The wheel axle of our guided vehicle turns in two sealed 6004 bearings, 20 × 42 × 12 mm. This part keeps their inner rings apart.

From the axle's shoulder, the first bearing fills 0 to 12 mm and the second 24 to 36 mm. A circlip behind the second closes the stack. The journal is ground to 20.01 mm. Each inner ring's face ends at 27 mm diameter; the seal begins there and must not be touched.

Side thrust from the wheel reaches 320 N either way. The part turns with the axle at 80 rpm, inside a closed housing. The yearly need is 400.

The bearings fix the length at 12 mm; what remains is the ring's section. It has to slide over the journal, bear on both inner rings and stay off the seals.

A bore of 20.2 mm clears the 20.01 mm journal, so the spacer slips on by hand and leaves the location to the bearings. An outside of 25 mm stays 1 mm inside the edge of each ring's face. That gives a 2.4 mm wall. After the 0.3 mm outer chamfers and the rings' own 0.6 mm corners the contact area is about 115 mm², so 320 N presses with only 2.8 MPa.

Nothing here calls for strong or hard steel. The part is turned from 11SMnPb30 bar, which cuts cleanly and breaks its chips, and is then faced to length. Square, parallel ends matter most, since a tilted face would tilt the bearing rings. Blackening is enough inside the housing.

CAD program (CadQuery, mm):

```python
"""Bearing spacer. z = 0 is its end face 24 mm from the axle's shoulder; z runs toward the shoulder."""

import cadquery as cq

WHEEL_BEARING, WHEEL_SPACER_L = (20, 42, 12), 12  # 6004

result = (
    cq.Workplane("XY")
    .circle(25 / 2)
    .extrude(WHEEL_SPACER_L)
    .edges("%CIRCLE")
    .chamfer(0.3)
    .faces("<Z")
    .workplane(origin=(0, 0, 0))
    .hole(WHEEL_BEARING[0] + 0.2)
)
```
